Design the piston of a double-acting gripper cylinder, 40 mm bore, 6 bar, 2,000 a year. With z from its underside at rest on a stop, which has a well in its middle, 10 wide and 5.5 deep, the bore is 40 from z 2.2 up to its end at 16.5 and opens to 41 below; a fixed guide, 20 across, hangs down the middle to z 10 and must stop the piston after 5.9 mm of lift. An 11.96 mm steel rod comes down through that guide to z 2.5, with an M5 thread and an O-ring in its end, and the piston also carries a double-acting seal (34 inside, 2.3 high) and a slit magnet ring, 39.4 by 30 by 3, that outside switches read.

Everything here is round, so it is turned, from 6061-T6, and hard anodised to slide in the bore.

The guide needs room, so the top has a cup 21 wide. Its floor is at 4.1 and meets the guide after 10 − 4.1 = 5.9 mm. The piston is 9.8 high and then stands 0.8 short of the bore's end, which leaves room for air.

The seal must stay above 2.2, where the bore widens, so its groove starts at 4.75 and the magnet's lies below it. The land above the seal is the longer one; it enters the bore first and guides the piston.

In the cup's floor a 12 mm pilot, 1.6 deep, centres the rod. One M5 screw from below clamps it through 2.5 mm of metal. At 4.4 kN on a bearing face at least 8 mm outside and 5.7 inside, the aluminium sees up to 180 MPa. The pull at 6 bar is 0.69 kN, so the joint stays shut.

The model, in build123d:

```python
"""Piston."""

import math
from build123d import *

JAW_STROKE = 4  # 8 on the diameter
WEDGE_ANGLE = 35  # from the axis
WEDGE_SLOPE = math.tan(math.radians(WEDGE_ANGLE))  # jaw travel to piston travel
LOST_STROKE = 0.2  # of the piston: it takes up the wedges' play at each reversal
PISTON_STROKE = round(JAW_STROKE / WEDGE_SLOPE + LOST_STROKE, 1)
EDGE = 0.3  # broken edges
BORE_D = 40
RECESS_DEPTH = 2
GUIDE_D, GUIDE_Z = 20, 19.5  # the rod's guide hangs from the wall into the piston, and is its upper stop
ROD_BORE_D = 12
SEAL_GROOVE_W = 2.65  # for the rod seal and the piston seal
RING_T = 1.75
CAP_Z = RECESS_DEPTH + RING_T
CAP_H = 5.75
PISTON_Z = CAP_Z + CAP_H
PISTON_D, PISTON_H = BORE_D - 0.1, 9.8
PISTON_CUP_D = GUIDE_D + 1  # takes the rod's guide
PISTON_CUP_Z = GUIDE_Z - PISTON_STROKE - PISTON_Z  # its floor lands on the guide, outside the rod
MAGNET_BORE = 30
MAGNET_GROOVE_Z, MAGNET_GROOVE_W = 0.8, 3.15
PISTON_GROOVE_D, PISTON_GROOVE_Z = 34, 4.75  # the long land above it enters the bore ahead of the seal, and guides the piston
PILOT_DEPTH = 1.6  # the rod's seat
BOLT_HOLE_D, BOLT_HOLE_LEAD = 5.3, 0.2  # the chamfer clears the radius under its head


def half_section(points):
    """The half section of a round piece, from (radius, z) corners."""
    with BuildSketch(Plane.XZ) as section:
        with BuildLine():
            Polyline(*points, close=True)
        make_face()
    return section.sketch


# grooves for magnet and seal outside; the cup for the rod's guide, the rod's pilot and the bolt's hole inside
r, cup, pilot, hole = PISTON_D / 2, PISTON_CUP_D / 2, ROD_BORE_D / 2, BOLT_HOLE_D / 2
with BuildPart() as piston:
    revolve(half_section([
        (hole + BOLT_HOLE_LEAD, 0), (r - EDGE, 0), (r, EDGE), (r, PISTON_H - EDGE), (r - EDGE, PISTON_H),
        (cup + EDGE, PISTON_H), (cup, PISTON_H - EDGE), (cup, PISTON_CUP_Z), (pilot + EDGE, PISTON_CUP_Z), (pilot, PISTON_CUP_Z - EDGE),
        (pilot, PISTON_CUP_Z - PILOT_DEPTH), (hole, PISTON_CUP_Z - PILOT_DEPTH), (hole, BOLT_HOLE_LEAD),
    ]), Axis.Z)
    for z, width, root in ((PISTON_GROOVE_Z, SEAL_GROOVE_W, PISTON_GROOVE_D), (MAGNET_GROOVE_Z, MAGNET_GROOVE_W, MAGNET_BORE)):
        with BuildSketch(Plane.XY.offset(z)):
            Circle(BORE_D / 2)
            Circle(root / 2, mode=Mode.SUBTRACT)
        extrude(amount=width, mode=Mode.SUBTRACT)

result = piston.part
```
